A probe winch stands on the 3 mm sheet deck of a survey boat, and this part goes between them to spread its load. Take x aft from the drum's axis and y to starboard from the boat's centreline. The winch's two uprights are held by M5 screws at x = ±33, y = -252 and 72, and their brackets at x = ±8, y = -284 and 40. A cable guide is screwed down at x = -34, y = -204 and -142. All these screws also pass through the deck. A frame rail under the deck offers an M6 point at x = 148, y = 74. Two deck screws, with heads 9.5 mm wide and 2.75 mm high, stand up at x = ±25, y = -232. A motor base begins at x = 179. The belt can pull one upright screw with 480 N. Outdoors, salt spray, ten a year.

A 480 N pull on one screw would dish a single thin deck, so the plate doubles it: 3 mm of 5052-H32 on the deck's 3 mm carries twice the bending of one sheet. It also takes the load from a small footprint to a larger one.

It measures 228 x 392 mm. At the aft end it reaches over the rail, where a 6.6 mm hole lets one M6 screw tie plate, deck and frame together. It stops 2 mm short of the motor base.

Ten holes of 5.5 mm take the M5 screws of uprights, brackets and guide. Two of 11 mm clear the deck's own screw heads, which at 2.75 mm stay below the top surface, so the plate lies flat.

Everything is one flat outline with round holes and 3 mm corners, so laser cutting makes it in one go. Powder coating keeps the salt off.

The model, in CadQuery:

```python
"""Winch plate. x runs aft from the boat's bows, so the drum's axis is at x = 317; z = 0 is the plate's underside."""

import cadquery as cq

BEAM_X = (465, 915)
STRINGER_Y = (-338, -232, 118)
RAIL_SCREWS = [(BEAM_X[0], -334), (BEAM_X[1], -334), (BEAM_X[1], 100), (BEAM_X[0], 74)]  # the last also holds the winch plate
WINCH_TIES = [(x, STRINGER_Y[1]) for x in (292, 342, 600)]  # under the winch plate and the motor bed
WINCH_X, WINCH_Y, WINCH_T = (266, 494), (-304, 88), 3
DRUM_X = 317
UPRIGHT_T = 20
UPRIGHT_Y = (-262, 82)
ANGLE_Y = (UPRIGHT_Y[0], UPRIGHT_Y[1] - UPRIGHT_T)
ANGLE_SCREWS = [(DRUM_X + dx, y - 22) for y in ANGLE_Y for dx in (-8, 8)]
DOWEL_X = (-33, 33)
FOOT_SCREWS = [(DRUM_X + dx, y + UPRIGHT_T / 2) for y in ANGLE_Y for dx in DOWEL_X]
BARREL_D = 118
CABLE_D = 6
WOUND_D = BARREL_D + 4 * CABLE_D
PAYOUT_R = (WOUND_D - CABLE_D) / 2
PROBE_X = DRUM_X - PAYOUT_R
PROBE_Y = -200
FAIRLEAD_BOLTS = [(34, -4), (34, 58)]
FAIRLEAD_SCREWS = [(PROBE_X + x, PROBE_Y + y) for x, y in FAIRLEAD_BOLTS]

THROUGH_BOTH = ANGLE_SCREWS + FAIRLEAD_SCREWS + FOOT_SCREWS
holes = [(RAIL_SCREWS[3:], 6.6), (THROUGH_BOTH, 5.5), (WINCH_TIES[:2], 11)]

plate = (
    cq.Workplane("XY")
    .box(WINCH_X[1] - WINCH_X[0], WINCH_Y[1] - WINCH_Y[0], WINCH_T, centered=False)
    .translate((WINCH_X[0], WINCH_Y[0], 0))
    .edges("|Z")
    .fillet(3)
)
for places, d in holes:
    plate = plate.faces(">Z").workplane(origin=(0, 0, 0)).pushPoints(places).hole(d)

result = plate
```
